A hospital guide robot of 80 kg has two small rollers under its nose that catch it when someone tips it forward. This part holds one roller. Sizes are from the middle of the roller, on its axle.

- Roller: 40 mm diameter, 15.6 mm wide. It turns on a shoulder screw, 8 mm diameter and 16 mm long, centred on the roller, with an M6 thread 11 mm long.
- Floor plate of the robot: 5 mm steel, its top 8 mm above the axle. Two M5 threads lie 27 and 37.5 mm to one side, in line with the axle.
- Opening in the plate: 46 mm wide as far as 8 mm to that side, then narrowing to 24 mm wide at 21 mm, where it ends.
- Load: half the robot, 400 N upward at the roller, and knocks from door sills.
- A sill must meet the roller before this part.
- 600 a year.

The load lifts a cantilever, so I want a stiff angle with a thick leg and foot. Bending such thick metal would need a large radius at the plate's edge. Instead the L shape is laser-cut from 20 mm S355 plate, then drilled, tapped and zinc-plated.

The leg is 11 mm thick, which gives the M6 thread its full length. It starts 8 mm from the middle, where the screw's shoulder ends, and its back at 19 mm clears the end of the opening by 2 mm. The foot is 10 mm thick and lies on the plate.

The worst section is at the first M5 hole: 400 N × 27 mm on 14.5 × 10 mm gives 45 MPa, against a yield of 345 MPa at this thickness. That leaves plenty for knocks. The leg ends 7 mm below the axle, 13 mm above the roller's lowest point, so a sill touches the roller first.

The part in CadQuery (millimetres):

```python
"""Front roller bracket."""

import cadquery as cq

FRONT_ROLLER = (-207, 45, 33, 40)
ROLLER_LEG = 8
ROLLER_T = 11
ROLLER_TOE = 7
ROLLER_BRACKET_W, ROLLER_FOOT, ROLLER_FOOT_T, ROLLER_SCREWS = 20, 43, 10, [(0, 27), (0, 37.5)]
PLATE_Z = 36
PLATE_T = 5
FLOOR = PLATE_Z + PLATE_T


def roller_bracket_blank(axle_z):
    foot, back = FLOOR - axle_z, ROLLER_LEG + ROLLER_T
    top = foot + ROLLER_FOOT_T
    angle = [(ROLLER_LEG, -ROLLER_TOE), (back, -ROLLER_TOE), (back, foot), (ROLLER_FOOT, foot), (ROLLER_FOOT, top), (ROLLER_LEG, top)]
    return (
        cq.Workplane("YZ")
        .polyline(angle)
        .close()
        .extrude(ROLLER_BRACKET_W / 2, both=True)
        .edges(cq.selectors.NearestToPointSelector((0, ROLLER_LEG, -ROLLER_TOE)))
        .fillet(1)
        .edges(cq.selectors.NearestToPointSelector((0, back, -ROLLER_TOE)))
        .fillet(2)
        .edges(cq.selectors.NearestToPointSelector((0, back, foot)))
        .fillet(1.5)
        .edges(cq.selectors.NearestToPointSelector((0, ROLLER_LEG, top)))
        .fillet(6)
    )


axle_z = FRONT_ROLLER[2]

bracket = (
    roller_bracket_blank(axle_z)
    .faces(">Z")
    .workplane(origin=(0, 0, 0))
    .pushPoints(ROLLER_SCREWS)
    .hole(5.5)
    .faces("<Y")
    .workplane(origin=(0, 0, 0))
    .hole(6)
)

result = bracket
```
